This part is the wet work surface of a bench fraction collector and the lower front wall of the tower behind it; 300 are needed a year. With x from the machine's middle, y rearward from that wall's face and z from the bench, the surface lies at z 19.5 and reaches to y -242, and the wall ends at a slot at z 132.5, with a carriage passing behind from y 15 and a 342 mm wide pan from y 3 at z 57.5. Side plates 346 mm apart have blind M3 threads at (y, z) = (-225, 11.5), (-135, 11.5), (-25, 11.5), (8, 40) and (8, 115); M3 supports from a bottom plate (top at z 7.5) meet it at x 0 and ±150, y -210 and -45, M3 tray pins at x ±110, y -120, and an M4 earth stud at x 140, z 40, while it bears a 60 N rack and must shed spilled buffer forwards.

Spilled buffer must find no seam between work surface and wall, so I fold both from one sheet. At 300 a year that means laser and press brake, in 1.5 mm aluminium 5052, which bends well at a 1.5 mm inside radius.

The front edge turns down into a lip ending at z 5, so liquid drips off at the front. The slot's edge turns back 9 mm, which stiffens it and stays 6 mm clear of the carriage.

Side flanges 11.5 mm deep turn down under the surface and back behind the wall. They carry the holes for the side plates' threads, so every screw goes in from inside. The sheet is 345.4 mm wide, leaving 0.3 mm a side for coating and bending error; sealant closes that gap. It must also fill the bend reliefs at the two rear corners, each an opening 3.3 mm wide that runs 4 mm along the surface and 4 mm up the wall: left open, they would let buffer in behind the wall. There the sealant is pressed through, so that it keys behind the sheet. The reliefs at the two front corners are as wide and run 4 mm along the surface and 4 mm down the lip; they are filled too, or buffer on its way forwards would get in behind the lip.

The six supports press into 4.2 mm holes. Closed-end standoffs there let no liquid through, and they pass the rack's 60 N straight to the bottom plate.

The part in OpenSCAD (millimetres):

```openscad
// Deck. Front lip, deck and the tower's lower wall in one sheet.

$fn = 96;
eps = 0.01;

CLEAR = 3.4;  // M3
CLINCH_HOLE = 4.2;  // M3 self-clinching nuts and standoffs
INNER = 173;  // half the width between the cheeks
SKIN = 1.5;  // the housing's sheet, and its inside bend radius
DECK_FRONT = -242;
DECK_Z = 19.5;
LIP_LOW = 5;
SLOT_LOW = 132.5;
SLOT_RETURN = 9;
EDGE_GAP = 0.3;
SHEET_HALF = INNER - EDGE_GAP;  // every sheet stays clear of the cheeks, for the coats and the bends' tolerance
DECK_PATH = [[SLOT_RETURN, SLOT_LOW], [0, SLOT_LOW], [0, DECK_Z], [DECK_FRONT, DECK_Z], [DECK_FRONT, LIP_LOW]];
DECK_FLAT = SHEET_HALF - 2 * SKIN;
SIDE_FLANGE = 11.5;
DECK_SCREWS = [[-225, 11.5], [-135, 11.5], [-25, 11.5], [8, 40], [8, 115]];  // y, z
DECK_ROWS = [-210, -45];
FRONT_FEET = [for (y = DECK_ROWS, x = [-150, 150]) [x, y]];
DECK_PROPS = [for (y = DECK_ROWS) [0, y]];
RACK_Y = -120;
PINS = [[-110, 0], [110, 0]];
EARTH_STUD = 4;
DECK_EARTH = [140, 40];  // x, z

free = 2 * SKIN + 1;

function way(path, k) = (path[k + 1] - path[k]) / norm(path[k + 1] - path[k]);
function left(v) = [-v.y, v.x];

// The bend at point k, on the face that lies d to the left of the path.
function bend(path, k, d, t, r) =
    let (
        a = way(path, k - 1),
        b = way(path, k),
        turn = atan2(cross(a, b), a * b),
        s = turn > 0 ? r + t : -r,
        centre = path[k] + s * (left(a) + left(b)) / (1 + a * b),
        start = atan2(left(a).y, left(a).x),
        steps = ceil($fn * abs(turn) / 360)
    )
    [for (i = [0 : steps])
        let (angle = start + turn * i / steps)
        centre + (d - s) * [cos(angle), sin(angle)]];

// One face of the sheet, d to the left of the path.
function face(path, d, t, r) =
    let (last = len(path) - 1)
    concat(
        [path[0] + d * left(way(path, 0))],
        [for (k = [1 : last - 1]) each bend(path, k, d, t, r)],
        [path[last] + d * left(way(path, last - 1))]
    );

// The section of a folded sheet: the metal lies to the left of the path, r is the inside radius.
module strip(path, t, r = SKIN) {
    near = face(path, 0, t, r);
    far = face(path, t, t, r);
    polygon(concat(near, [for (i = [len(far) - 1 : -1 : 0]) far[i]]));
}

// A flat-ended hole, down from the current place.
module bore(d, depth) {
    translate([0, 0, -depth - eps])
        cylinder(d = d, h = depth + 2 * eps);
}

module side_flanges() {
    difference() {
        union() {
            // side flange under the deck
            translate([0, -free, 0])
                rotate([90, 0, 0])
                    linear_extrude(-DECK_FRONT - 2 * free)
                        strip([[SHEET_HALF, DECK_Z - SIDE_FLANGE], [SHEET_HALF, DECK_Z], [DECK_FLAT - 1, DECK_Z]], SKIN);
            // side flange behind the wall
            translate([0, 0, DECK_Z + free])
                linear_extrude(SLOT_LOW - DECK_Z - 2 * free)
                    strip([[DECK_FLAT - 1, 0], [SHEET_HALF, 0], [SHEET_HALF, SIDE_FLANGE]], SKIN);
        }
        for (p = DECK_SCREWS)
            translate([SHEET_HALF, p[0], p[1]])
                rotate([0, 90, 0])
                    bore(CLEAR, SKIN);
    }
}

module deck() {
    difference() {
        union() {
            rotate([90, 0, 90])
                linear_extrude(2 * DECK_FLAT, center = true)
                    strip(DECK_PATH, SKIN);
            side_flanges();
            mirror([1, 0, 0])
                side_flanges();
            // the lip closes the flange's end
            translate([-SHEET_HALF, DECK_FRONT, LIP_LOW])
                cube([2 * SHEET_HALF, SKIN, DECK_Z - free - LIP_LOW]);
        }
        for (p = concat(FRONT_FEET, DECK_PROPS))
            translate([p.x, p.y, DECK_Z])
                bore(CLINCH_HOLE, SKIN);
        for (p = PINS)
            translate([p.x, RACK_Y + p.y, DECK_Z])
                bore(CLEAR, SKIN);
        translate([DECK_EARTH[0], 0, DECK_EARTH[1]])
            rotate([90, 0, 0])
                bore(EARTH_STUD, SKIN);
    }
}

deck();
```
